Inside a ring of forty pins, 5.995 mm thick in 6 mm grooves, on a 153 mm circle, two of these discs orbit by 1.5 mm, half a turn apart. Each turns back by 1/39 turn per orbit. Angles and radii are from the disc's centre.

- Drive: three eccentrics of 26 mm at radius 42, 120° apart, each with a caged set of 5 mm rollers and no inner or outer race.
- Three posts pass through midway between the eccentrics: radius 26 to 61 from the pin ring's centre, 18 mm wide at the inner end, flanks opening 30° a side, corners rounded to a 6 mm radius.
- A 22 mm shaft turns in the middle.
- The pair shares 24 mm between two bearing rings and must float.
- The second disc should be the same part, turned over.
- Torque: 289 N m each at rating, 1,445 N m in an emergency stop. Lost motion is critical; grease must reach the teeth.
- Our grinder handles round and flat faces only.
- Yearly need: 6,000.

Turning back 1/39 turn per orbit calls for 39 lobes against the forty pins. They start a quarter of a lobe from the first eccentric's line, so a disc turned over runs half a lobe apart, as opposed orbits need.

Rollers run directly in the 36 mm bores, so the disc is forged from 16MnCr5, carburised, and ground on faces and bores. The lobes distort in hardening and our grinder can't follow them. They go out for profile grinding from the finished bores. Six 5.5 mm holes hold the disc down for cutting.

The lobe curve is generated with the pin radius 0.02 mm small and the pin circle radius 0.033 mm small. This leaves room for grease at tips and roots with little play on the flanks.

At 11.9 mm thick, the pair floats by 0.2 mm. Windows are 2 mm larger than the posts, so 0.5 mm remains in orbit, and 6.2 mm of web stays between window and bore. The 30 mm centre hole clears the shaft by 2.5 mm.

CAD program (CadQuery, mm):

```python
"""Cycloid disc."""

import math
import cadquery as cq

EDGE = 0.3  # broken edges
MODULE = 1.75
GEAR_TEETH = 28
PINION_TEETH = 20
CRANKS = 3
CRANK_R = MODULE * (GEAR_TEETH + PINION_TEETH) / 2
PINS = 40
PIN_D = 6
PIN_CIRCLE_D = 153
PIN_PLAY = 0.005  # under the grooves; the pins are graded in steps of 0.001
LOBES = PINS - 1
THROW = 1.5
PIN_RELIEF, CIRCLE_RELIEF = 0.02, 0.033  # off the generating radii: room for grease at tips and roots
LOBE_START = 90 / LOBES  # a quarter of a lobe, so that the same disc turned over runs half a lobe apart
DISC_W = 11.9
DISC_HOLE_D = 30
CLAMP_D, CLAMP_R, CLAMP_SPREAD = 5.5, 60, 35  # holes that hold a disc down while its lobes are cut
WINDOW_GAP = THROW + 0.5  # round each post
ROLLER_D = 5
ECCENTRIC_D = 26
DISC_BORE_D = ECCENTRIC_D + 2 * ROLLER_D
POST_ANGLE = 180 / CRANKS
POST_IN, POST_OUT, POST_FOOT, POST_FLANK, POST_CORNER = 26, 61, 18, 30, 6


def polar(radius, degrees):
    return radius * math.cos(math.radians(degrees)), radius * math.sin(math.radians(degrees))


def through_hole(d, length, mouth=EDGE):
    """A hole down from z = 0, broken at both mouths."""
    r = d / 2
    return (
        cq.Workplane("XZ")
        .polyline([(0, 0), (r + mouth, 0), (r, -mouth), (r, mouth - length), (r + mouth, -length), (0, -length)])
        .close()
        .revolve(360, (0, 0, 0), (0, 1, 0))
    )


def lobe_point(lobes):
    """The disc's rim so many lobes on from its first root: a shortened epitrochoid, less the pin's radius."""
    turn, radius = 360 * lobes / LOBES, PIN_CIRCLE_D / 2 - CIRCLE_RELIEF
    ring = cq.Vector(*polar(1, LOBE_START + turn))
    crank = cq.Vector(*polar(1, LOBE_START + PINS * turn))
    normal = (ring * radius - crank * (PINS * THROW)).normalized()
    point = ring * radius - crank * THROW - normal * ((PIN_D - PIN_PLAY) / 2 - PIN_RELIEF)
    return point.x, point.y


def post(length, grow=0):
    """A post on +x, or the window round it."""
    foot = POST_FOOT / 2 + grow * math.tan(math.radians(45 - POST_FLANK / 2))
    far = foot + POST_OUT * math.tan(math.radians(POST_FLANK))
    inside = POST_IN - grow
    base = cq.Workplane("XY", origin=(0, 0, -length / 2))
    return (
        base.polyline([(inside, -foot), (inside + POST_OUT, -far), (inside + POST_OUT, far), (inside, foot)])
        .close()
        .extrude(length)
        .intersect(base.circle(POST_OUT + grow).extrude(length))
        .edges("|Z")
        .filter(lambda e: abs(e.Center().y) > 1)
        .fillet(POST_CORNER + grow)
    )


def on_posts(radius, aside=0):
    return [polar(radius, POST_ANGLE + aside + 360 * k / CRANKS) for k in range(CRANKS)]


CRANK_SPOTS = [polar(CRANK_R, 360 * k / CRANKS) for k in range(CRANKS)]
CLAMP_SPOTS = on_posts(CLAMP_R, -CLAMP_SPREAD) + on_posts(CLAMP_R, CLAMP_SPREAD)

# The hardened lobes go out to be profile-ground from the finished bores
rim = cq.Workplane("XY")
for k in range(LOBES):
    rim = rim.spline([lobe_point(k + step / 32) for step in range(33)])
disc = (
    rim.wire()
    .moveTo(0, 0)
    .circle(DISC_HOLE_D / 2)
    .extrude(DISC_W / 2)
    .mirror("XY", union=True)
)

window = post(DISC_W, WINDOW_GAP)
for k in range(CRANKS):
    disc = disc.cut(window.rotate((0, 0, 0), (0, 0, 1), POST_ANGLE + 360 * k / CRANKS))

bore = through_hole(DISC_BORE_D, DISC_W)
for x, y in CRANK_SPOTS:
    disc = disc.cut(bore.translate((x, y, DISC_W / 2)))

disc = (
    disc.copyWorkplane(cq.Workplane("XY", origin=(0, 0, DISC_W / 2)))
    .pushPoints(CLAMP_SPOTS)
    .hole(CLAMP_D)
)

result = disc
```
